This is a side bar of a telescopic fork's first moving stage. It runs on the fixed stage's rollers and guides the next stage's. The two neighbours' faces are 54 mm apart. From the fixed face, 47 mm rollers reach in 25.8 mm; from the other, 47 mm rollers reach in 17.8 mm. Heights count from the bar's lower edge: fixed rollers at 36 mm, the others at 44 mm, and the next stage's plate passes at 82 mm. Fixed rollers stand at 0, 230 and 650 mm either side of the centre. The bar runs 870 mm each way, leaves some and meets them again. Drawn in, it must fit 1,400 mm. A cross plate is welded to its inner face at 60 to 68 mm, a 16 mm high lug to the foot of its outer face. The foremost roller bears 16 kN over 22 mm, and the bar bends with 5.5 kN·m. 400 a year.

Contact decides the material: 0.418 x √(16,000 x 210,000 / (22 x 23.5)) = 1,070 MPa. Structural steel would dent, so I saw the bar from 450 HB wear steel and mill a track in each face.

The bar is 50 mm thick, 2 mm clear of each neighbour, 80 mm high and 1,350 mm long. Both tracks are 47.3 mm wide. The inner is 24 mm deep and the outer 16.2 mm, which leaves a 9.8 mm web.

Fixed rollers push up at the front; the next stage's push down. Offsetting the tracks gives the more heavily loaded flanks 20.5 mm of steel and the others 12.2 mm. The thick flanks also take the cross plate and the lug. Bending gives 5,500,000 x 40 / 1,750,000 = 126 MPa.

Each track flares by 1.5 mm over its last 20 mm, on flanks and floor, so that returning rollers find their way in. The bar is welded warm, as hard steel cracks easily.

The model, in CadQuery:

```python
"""Lower stage bar. The fixed stage's rollers run in the groove of its inner face, the upper stage's in that of its outer face.

The bar lies on its inner face, z = 0; its height runs along y, from its lower edge at y = 0.
The four heights from 1835 to 1915 count from the floor under the crane.
"""

import cadquery as cq


BAR_BREAK = 0.2
STAGE_L = 1350
LOWER_T = 50
LOWER_Z0 = 1835
LOWER_Z1 = 1915
FIXED_ROLLER = (47, 24, 24, 1, 24)
UPPER_ROLLER = (47, 16, 22, 1, 16.2)
LOW_TRACK_Z = 1871
HIGH_TRACK_Z = 1879
TRACK_PLAY = 0.3
INNER_TRACK, OUTER_TRACK = LOW_TRACK_Z - LOWER_Z0 - TRACK_PLAY / 2, HIGH_TRACK_Z - LOWER_Z0 + TRACK_PLAY / 2
FLARE, FLARE_L = 1.5, 20  # floor and flanks of each track lead the rollers in


def mirrored(half):
    """A whole outline from its right half, listed from the bottom up."""
    return half + [(-u, v) for u, v in reversed(half) if u]


def track(roller):
    """What a roller's groove takes out under z = 0, along x."""
    half, depth, mouth = (roller[0] + TRACK_PLAY) / 2, roller[4], STAGE_L / 2
    throat = mouth - FLARE_L
    side = (
        cq.Workplane("XZ")
        .polyline(mirrored([(throat, -depth), (mouth, -depth - FLARE), (mouth, 0)]))
        .close()
        .extrude(roller[0], both=True)
    )
    return (
        cq.Workplane("XY")
        .polyline(mirrored([(throat, -half), (mouth, -half - FLARE), (mouth, half + FLARE), (throat, half)]))
        .close()
        .extrude(-depth - FLARE)
        .intersect(side)
    )


result = (
    cq.Workplane("XY")
    .box(STAGE_L, LOWER_Z1 - LOWER_Z0, LOWER_T, centered=(True, False, False))
    .edges()
    .chamfer(BAR_BREAK)
    .cut(track(FIXED_ROLLER).rotate((0, 0, 0), (1, 0, 0), 180).translate((0, INNER_TRACK, 0)))
    .cut(track(UPPER_ROLLER).translate((0, OUTER_TRACK, LOWER_T)))
)
```
